Brush, posts and walls should meet a guard before they reach the nose of an unmanned carrier. Design its main bar; 60 a year. It may bend in a hard knock, as long as the nose plate stays whole.

The nose plate is flat and leans 18°. On it, x runs from the middle and v runs up from the bottom edge. The bar ends in two 8 mm thick foot plates at x = ±445, v = 56, each with a 34 mm hole, and it must not touch the nose plate itself. Two welded stays rise from x = ±278, v = 263 to support it. A camera 64 mm across stands 56 mm proud at x = -95, v = 232. Lamps 46 mm across sit at v = 299, x = ±366 and ±447, and need a free view. Nothing may stand more than 140 mm off the plate. It works outdoors in mud.

One continuous tube has no joints where it gets hit, so I bend it from 32 x 2 mm S235. From each foot it rises off the plate, turns inward and up, and crosses the middle at v = 322.

The centre line stands 105 mm off the plate. The tube's back then stands 33 mm further out than the camera, and its front ends at 121 mm. The sloping legs run inboard of the lamps and over the stays.

All four bends share a 64 mm radius, twice the diameter, so one tool makes them. About 48 mm of straight tube remains at each foot for clamping. The ends lean 12° in their foot plates and are cut square. They start 4 mm off the plate, so the lowest edge still clears it by 0.7 mm. The bar is welded to its feet and stays, then coated.

The part in OpenSCAD (millimetres):

```openscad
// Bumper.

$fn = 96;

TUBE = 32;
TUBE_WALL = 2;
TUBE_BEND = 64;
BUMPER_FOOT = [445, 56];
BUMPER_TOP = [225, 322];
BUMPER_OFF = 105;
BUMPER_TILT = 12;
BUMPER_PLATE = 8;
BUMPER_KNEE = [BUMPER_FOOT[0], BUMPER_FOOT[1] + (BUMPER_OFF - BUMPER_PLATE / 2) * tan(BUMPER_TILT)];

BEND_STEP = 2; // degrees per facet along a bend

BUMPER_HALF = [
    [BUMPER_FOOT[0], BUMPER_FOOT[1], BUMPER_PLATE / 2],
    [BUMPER_KNEE[0], BUMPER_KNEE[1], BUMPER_OFF],
    [BUMPER_TOP[0], BUMPER_TOP[1], BUMPER_OFF]
];
BUMPER_PATH = concat(BUMPER_HALF, [for (i = [2:-1:0]) [-BUMPER_HALF[i][0], BUMPER_HALF[i][1], BUMPER_HALF[i][2]]]);

function unit(v) = v / norm(v);

// v turned by angle a about the unit axis n
function turn(v, n, a) = v * cos(a) + cross(n, v) * sin(a) + n * (n * v) * (1 - cos(a));

// Direction of leg i, and the axis and angle of the bend at corner i
function leg(path, i) = unit(path[i + 1] - path[i]);
function bend_axis(path, i) = unit(cross(leg(path, i - 1), leg(path, i)));
function bend_angle(path, i) = acos(leg(path, i - 1) * leg(path, i));

// Sideways direction of the section on leg i, carried through the bends without twist
function side(path, i, first) =
    i == 0 ? first : turn(side(path, i - 1, first), bend_axis(path, i), bend_angle(path, i));

// Sections [centre, direction, side] through the bend at corner i
function bend_sections(path, i, first) =
    let (
        a = leg(path, i - 1),
        n = bend_axis(path, i),
        t = bend_angle(path, i),
        s = side(path, i - 1, first),
        inward = cross(n, a) * TUBE_BEND,
        centre = path[i] - a * TUBE_BEND * tan(t / 2) + inward,
        steps = ceil(t / BEND_STEP)
    )
    [for (k = [0:steps])
        let (w = t * k / steps)
        [centre - turn(inward, n, w), turn(a, n, w), turn(s, n, w)]];

function ring(section, r) =
    [for (j = [0:$fn - 1])
        let (w = 360 * j / $fn)
        section[0] + r * (cos(w) * section[2] + sin(w) * cross(section[1], section[2]))];

// first: a unit vector square to the first leg
module bent_tube(path, first) {
    last = len(path) - 1;
    sections = concat(
        [[path[0], leg(path, 0), first]],
        [for (i = [1:last - 1]) each bend_sections(path, i, first)],
        [[path[last], leg(path, last - 1), side(path, last - 1, first)]]
    );
    count = len(sections);

    // Out along the outer skin, back along the bore
    points = concat(
        [for (i = [0:count - 1]) each ring(sections[i], TUBE / 2)],
        [for (i = [count - 1:-1:0]) each ring(sections[i], TUBE / 2 - TUBE_WALL)]
    );
    faces = [for (i = [0:2 * count - 1], j = [0:$fn - 1])
        let (
            a = i * $fn,
            b = ((i + 1) % (2 * count)) * $fn,
            k = (j + 1) % $fn
        )
        each [[a + j, b + j, b + k], [a + j, b + k, a + k]]];
    polyhedron(points = points, faces = faces, convexity = 6);
}

bent_tube(BUMPER_PATH, [1, 0, 0]);
```
